- Root of a spray arm's link, where the arm gives way if it hits a post. 100 a year.
- Datum: the shoulder's axis; distances run along the link, in mm.
- Inboard: an aluminium knuckle with a 28 socket, from 13 to its face at 31. A level 4 pin at 18 enters the socket from the robot's rear.
- Outboard: the arm's end piece, 35 diameter, with two ears that measure 22.9 across. It swings 60 degrees each way about upright 6 pins at 45; its nose has a radius of 8.5 about them.
- At 58, a 3 brass pin in each ear locks the joint, and shears at 1,850 N. New pins are fitted in the field.
- Hose and cable, 6 and 4.4 thick, run through the middle.
- The shoulder drive can bend the joint upward with 60 N m.
- A rubber sleeve keeps out most dirt.

The holes decide the material. At every strike a brass pin presses on its 3 mm hole with 1,850 / (3 x 6) = 103 MPa on average. The load enters at the ear's inner face, so a stiff pin tilts and presses there with up to four times as much, 411 MPa. The hole must still fit the next pin. 6061-T6 yields at about 276 MPa and 7075-T6 at about 503 MPa, so that calls for 7075-T6.

The fork is turned from bar: a 27.9 mm root to be bonded and pinned in the socket, then 35 mm to match the arm, with an 18 mm bore for hose and cable. At 60 N m the root sees 34 MPa.

A 23 mm gap is milled across, which leaves 0.05 mm beside each of the arm's ears. Its floor lies at 36 mm, so the swinging nose passes with 0.5 mm. The fork's own ears end in an 18 mm radius about the pivot, which keeps 3.5 mm of metal beyond the shear pin's hole.

The pivot holes are reamed to 5.98 mm. They grip the 6 mm pins, and the arm turns on them.

The model, in OpenSCAD:

```openscad
// Break-back fork. z runs along the link from the shoulder's axis, and y along the upright pins.

$fn = 96;
eps = 0.5;

SIDES = [1, -1];  // the two ears
KNUCKLE_NOSE = 31;
SOCKET_D = 28;
SOCKET_FLOOR = 13;
KNUCKLE_PIN_X = 18;
BOND = 0.1;
FORK_FLOOR = 36;
PIVOT_Z = 45;
SHEAR_ARM = 13;
EAR_R = 18;
FORK_GAP = 23;
PIVOT_D = 6;
SHEAR_D = 3;
PIVOT_PRESS = 0.02;  // the fork is reamed under size, and grips its pivot pins
UPPER_TUBE = [35, 1.5];

LINK_BORE = 18;
ROOT_PIN_D = 4;
LINK_R = UPPER_TUBE[0] / 2;
EAR_END = PIVOT_Z + EAR_R;
BREAK_PINS = [[PIVOT_D - PIVOT_PRESS, PIVOT_Z], [SHEAR_D, PIVOT_Z + SHEAR_ARM]];

// A hole that starts at the origin and goes up along z.
module drill(d, depth) {
    translate([0, 0, -eps])
        cylinder(d = d, h = depth + eps);
}

// The tube, with the end that is bonded in a knuckle.
module link() {
    bore = LINK_BORE / 2;
    root = (SOCKET_D - BOND) / 2;
    end = SOCKET_FLOOR + 0.5;
    rotate_extrude()
        polygon([
            [bore, end + 1],
            [bore + 1, end],
            [root - 0.5, end],
            [root, end + 0.5],
            [root, KNUCKLE_NOSE],
            [LINK_R - 0.5, KNUCKLE_NOSE],
            [LINK_R, KNUCKLE_NOSE + 0.5],
            [LINK_R, EAR_END + eps],
            [bore, EAR_END + eps]
        ]);
}

// The outline of the ears, seen along y.
module ear_outline() {
    translate([0, PIVOT_Z])
        circle(EAR_R);
    translate([-EAR_R, 0])
        square([2 * EAR_R, PIVOT_Z]);
}

// In each ear: the pivot, and the shear pin.
module break_holes() {
    for (s = SIDES, pin = BREAK_PINS)
        translate([0, s * LINK_R, pin[1]])
            rotate([s * 90, 0, 0])
                drill(pin[0], 6.5);
}

difference() {
    intersection() {
        link();
        rotate([90, 0, 0])
            linear_extrude(2 * EAR_R, center = true)
                ear_outline();
    }
    translate([-EAR_R, -FORK_GAP / 2, FORK_FLOOR])
        cube([2 * EAR_R, FORK_GAP, EAR_END - FORK_FLOOR + eps]);
    translate([SOCKET_D / 2, 0, KNUCKLE_PIN_X])
        rotate([0, -90, 0])
            drill(ROOT_PIN_D, 6);
    break_holes();
}
```
